In a spring-closed disc brake, this part sits between the cylinder's piston rod and the moving friction pad. It slides in a 36.2 mm bore in the caliper, 14.5 mm long, with the cylinder's face at its back end. The rod is 16 mm in diameter, with an M10 thread 16 mm deep in its end, and stands 8 mm out of that face when the brake is open. It pushes with 5,200 N on worn pads and up to 5,830 N on new ones, the most that the release air can overcome. The pad is 36 mm across and gets bonded to the front; friction drags it sideways with up to 2,330 N. One M10 × 25 countersunk screw ties your part to the rod, and nothing may stand proud under the pad. Travel is up to 8.5 mm as the pads wear. Brake dust and indoor air. Three brakes on a machine make 300 a year.

The part is a plain turned puck, 36 mm across, so it has 0.2 mm of play in its bore and backs the whole pad. It is 19 mm long and starts 1 mm off the cylinder's face, so after 8.5 mm of travel 5 mm of it is still guided in the bore while the disc drags the pad sideways.

The rod sits 7 mm deep in a 16.5 mm recess, with 0.25 mm to spare all round; the screw's cone centres the two. The rod presses on the ring between its own edge and the 11 mm screw hole: 5,830 N over 106 mm² is 55 MPa, easy for C45. From the front, the screw's countersink goes in nearly 6 mm, and about 6 mm of solid steel remains between it and the recess. The screw's head ends flush, so the pad bonds over it and locks it in. The screw reaches 13 mm into the rod's thread. Blackening is enough protection here, but the pad's glue needs bare steel: grind the blackening off the front and degrease it before the pad goes on.

The model, in CadQuery:

```python
"""Pad carrier. Slides in the caliper; the pad is bonded over the screw's head."""

import cadquery as cq

CLEAR = {4: 4.5, 5: 5.5, 6: 6.6, 8: 9, 10: 11, 12: 13.5, 16: 17.5, 20: 22}
PAD_D = 36
PUCK_L = 19
PUCK_RECESS = 7
BRAKE_ROD = 16


def countersink(wp, size):
    """A through hole for an ISO 10642 screw at each current location."""
    return wp.cskHole(CLEAR[size], 2 * 1.12 * size, 90)


carrier = (
    cq.Workplane("XY")
    .circle(PAD_D / 2)
    .extrude(PUCK_L)
    .faces(">Z")
    .edges()
    .chamfer(0.5)
)
carrier = countersink(carrier.faces(">Z").workplane(), 10)
carrier = carrier.faces("<Z").workplane().hole(BRAKE_ROD + 0.5, PUCK_RECESS)

result = carrier
```
